This part joins the magnets' steel ring, the shaft and the propeller of a flooded thruster motor. The datum is its front end, which runs against a bearing. Distances run rearwards, in mm.

- Bearing: polymer flange, 9.5 across with a 4 bore, at 0. It takes 23.2 N of thrust at up to 4,200 rev/min.
- Shaft: stainless, 3.95 across, bonded in. Its 6 mm head bears on the rear face and takes 17.9 N astern.
- Steel ring: bore 31.5 H7, outside 34, rear end at 5.2. It must run true and pass on 0.235 N m.
- A magnet spacer inside the ring rests at 1.7.
- Epoxy, cast round the ring and the magnets after pressing, covers both ends of the ring's seat.
- Propeller: seats at 6.2, with two stainless M3 screws on radius 8.5 that reach 4 mm in. Two 3 mm water holes on radius 11 lie at right angles to them.

Salt water surrounds it. Make 5,000 a year.

Three neighbours must run on one axis, and the screws need lasting threads, so I turn the part from 6061-T6 aluminium. Thrust face, shaft bore and ring seat are cut in one setting and stay true to each other. Hard anodising protects it from salt water and keeps the stainless shaft from touching bare aluminium. The coat can break in two places: on the knurl, as the ring is pressed on, and in the threads, as the screws go in. The epoxy keeps water from the knurl. The threads stay wet, so the stainless screws must go in with silicone grease, or the aluminium round them will corrode.

The front boss is 10 mm across, slightly larger than the bearing flange. The flange is therefore loaded almost over its full face, at about 0.4 MPa.

The ring presses over a seat 31.54 mm across its knurl's crests, a 0.04 mm press. A 1 mm flange stops it at 5.2 mm.

The disc is 4.5 mm thick, so the screws' 4 mm stays within the thread. Each screw carries 0.235 / (2 × 0.0085) = 14 N from the torque. Two 3 mm holes let the cooling water through.

CAD program (CadQuery, mm):

```python
"""Rotor base. The thrust boss stands on z = 0, the propeller seats on top."""

import cadquery as cq

WALL = 2
M3 = 3
TUBE_END_Y = 18.4
HUB_END_Y = 27.5
PROP_SCREW_R, FLOOD_R, FLOOD_D = 8.5, 11, 3  # water runs from the gap ahead of the hub, over the stator and through two holes
ROTOR_D, RING_BORE, RING_PRESS = 34, 31.5, 0.04  # over the crests of the seat's knurl
ROTOR_END_Y = HUB_END_Y - WALL
DISC_T, FLANGE_T, THRUST_D = 4.5, 1, 10
EDGE = 0.3  # lead-in chamfers
BUSH_FLANGE_T = 0.75
END_FLOAT = 0.3
THRUST_Y = TUBE_END_Y + BUSH_FLANGE_T + END_FLOAT / 2
ROTOR_BASE_L = ROTOR_END_Y - THRUST_Y
SHAFT_D = 4

disc_z, flange_z, spigot_r = ROTOR_BASE_L - DISC_T, ROTOR_BASE_L - FLANGE_T, (RING_BORE + RING_PRESS) / 2
rotor = (
    cq.Workplane("XZ")
    .moveTo(SHAFT_D / 2, 0)
    .lineTo(THRUST_D / 2 - EDGE, 0)
    .lineTo(THRUST_D / 2, EDGE)
    .lineTo(THRUST_D / 2, disc_z - 0.4)
    .tangentArcPoint((0.4, 0.4))
    .lineTo(spigot_r - EDGE, disc_z)
    .lineTo(spigot_r, disc_z + EDGE)
    .lineTo(spigot_r, flange_z)
    .lineTo(ROTOR_D / 2, flange_z)
    .lineTo(ROTOR_D / 2, ROTOR_BASE_L - EDGE)
    .lineTo(ROTOR_D / 2 - EDGE, ROTOR_BASE_L)
    .lineTo(SHAFT_D / 2 + EDGE, ROTOR_BASE_L)
    .lineTo(SHAFT_D / 2, ROTOR_BASE_L - EDGE)
    .close()
    .revolve(360, (0, 0, 0), (0, 1, 0))
)
rotor = (
    rotor.faces(">Z")
    .workplane(origin=(0, 0, 0))
    .pushPoints([(PROP_SCREW_R, 0), (-PROP_SCREW_R, 0)])
    .hole(M3)
)
rotor = (
    rotor.faces(">Z")
    .workplane(origin=(0, 0, 0))
    .pushPoints([(0, FLOOD_R), (0, -FLOOD_R)])
    .hole(FLOOD_D)
)

result = rotor
```
